This arm joins a robot's wheel to its pivot. Take the wheel's axis as origin, with x toward the pivot and y upward across the arm.

- Wheel axle, on the outer face: a 20 mm spigot at the origin, and six M5 screws on a 40 mm circle, the first at 30 degrees. A motor lead in a 10 mm bush passes at (32, 0).
- Pivot hub: a 30 mm spigot at (154, 0), and four M5 screws on a 43 mm circle at 45 degrees.
- Spring strut, on the inner face: held by an M6 screw at (-49, -12), which reaches 9 mm into the arm.

The arm slopes up to the pivot at 25 degrees. The wheel brings 169 N upward, 83 mm outboard of the arm's outer face, and 135 N sideways at the ground, 117.5 mm below the axle. Knocks double both. It meets mud and stones. The robot has four corners, and we build 400 arms a year; one shape for all corners would help the spares shelf.

All the interfaces are round holes in parallel faces, so the arm is a flat plate. I laser-cut it from 12 mm aluminium 6061-T6, mill the 20 and 30 mm bores to size for the spigots, then tumble and powder-coat it. Both bores and the strut's thread are plugged for the coat: it is some 0.08 mm thick, and the spigots have only 0.02 to 0.03 mm of play.

The ends have a radius of 27 mm, which makes the arm 54 mm wide and covers both screw circles. Beside the pivot hub the loads bend it sideways with about 30 N m: 30,000 / (54 x 12² / 6) = 23 MPa. Torsion adds about 13 MPa. Together that is some 32 MPa, or 64 MPa in a knock, well within this alloy.

The strut's screw sits in a lug of 11 mm radius that runs into the wheel end along straight flanks. Its M6 thread is cut through the plate, so the 9 mm of screw holds without a nut beside the wheel.

Every hole goes right through and the plate is the same from both faces. Turned over, it fits the other corners.

The model, in build123d:

```python
"""Swing arm."""

import math
from build123d import *

ARM_T = 12
ARM_L = 154
ARM_END_R, ARM_LUG_R, ARM_LUG = 27, 11, (-49, -12)
CABLE_AT = (32, 0)
CABLE_BUSH = (10, 7.3)
AXLE_BOLTS = (40, 6, 30)
HUB_BOLTS = (43, 4, 45)


def disc(d, z0, z1, at=((0, 0),), mode=Mode.ADD, on=Plane.XY):
    with BuildSketch(on.offset(z0)) as plan:
        with Locations(*at):
            Circle(d / 2)
    extrude(plan.sketch, z1 - z0, dir=on.z_dir, mode=mode)


def holes(d, z0, z1, at=((0, 0),), on=Plane.XY):
    disc(d, z0, z1, at, Mode.SUBTRACT, on)


def circle_of(d, count, first):
    return [(d / 2 * math.cos(a), d / 2 * math.sin(a)) for a in (math.radians(first + k * 360 / count) for k in range(count))]


def arm_outline():
    lug = Vector(ARM_LUG)
    spread = math.degrees(math.acos((ARM_END_R - ARM_LUG_R) / lug.length))
    a, b = (lug.normalized().rotate(Axis.Z, turn) for turn in (-spread, spread))
    with BuildSketch() as outline:
        SlotCenterPoint((ARM_L / 2, 0), (ARM_L, 0), 2 * ARM_END_R)
        Polygon(a * ARM_END_R, lug + a * ARM_LUG_R, lug + b * ARM_LUG_R, b * ARM_END_R, align=None)
        with Locations(lug):
            Circle(ARM_LUG_R)
    return outline.sketch


ARM_BORES = ((20, (0, 0)), (30, (ARM_L, 0)))
ARM_SCREW_HOLES = circle_of(*AXLE_BOLTS) + [(ARM_L + x, y) for x, y in circle_of(*HUB_BOLTS)]

faces = (-ARM_T / 2, ARM_T / 2)
with BuildPart() as arm:
    extrude(arm_outline(), ARM_T / 2, both=True)
    for d, at in ARM_BORES:
        holes(d, *faces, [at])
    holes(5.5, *faces, ARM_SCREW_HOLES)
    holes(CABLE_BUSH[0], *faces, [CABLE_AT])
    holes(6, *faces, [ARM_LUG])

result = arm.part
```
